Eight posts a year, four to a claw. They hold the grip servo off the claw's plate, so that its horn comes out at the right depth on the far side.

Measured from the plate's servo side, the horn's face has to lie 6.1 behind. On the servo, the horn's face is 16.5 beyond the ears' output side, which rests on the posts. The ears are 2.5 thick, with 4.2 holes at 48 × 10. The plate is 2 thick and has 3.4 holes in the same places. M3 × 6 screws are used on both sides. When the servo stalls at 0.95 N m, each post takes about 10 N sideways. The claw is in full view of an audience.

The length follows from the horn: 16.5 − 6.1 = 10.4. Each post is turned from 6061 bar and faced at both ends, because four equal lengths are what keeps the servo square to the plate.

An M3 thread runs right through. The screw from the plate's side enters 4 and the one from the ear's side 3.5, so 2.9 remains between their tips and neither can bottom on the other.

The diameter is 6. That gives the ear a ring 0.9 wide round its 4.2 hole, less a 0.2 chamfer, and leaves 4 between neighbouring posts. Strength isn't an issue: 10 N on a post held at both ends gives 10 × 5.2 / 20 mm³ = 2.6 MPa. The posts are anodised black to match the claw.

CAD program (FreeCAD, mm):

```python
"""Servo post."""

import FreeCAD as App
import Part
from FreeCAD import Vector

M3 = 3
EAR_T = 2.5
HORN_FACE = 19
THICK = 3
PLAY = 0.1
SPACER_D = 6
EDGE = 0.2
CRANK_W_AT = -2 * THICK - PLAY
POST_L = CRANK_W_AT + HORN_FACE - EAR_T


def sleeve(d, bore, length):
    body = Part.makeCylinder(d / 2, length)
    rims = [e for e in body.Edges if isinstance(e.Curve, Part.Circle)]
    body = body.makeChamfer(EDGE, rims)
    return body.cut(Part.makeCylinder(bore / 2, length))


def make_servo_post():
    return sleeve(SPACER_D, M3, POST_L)


result = make_servo_post()
Part.show(result)
```
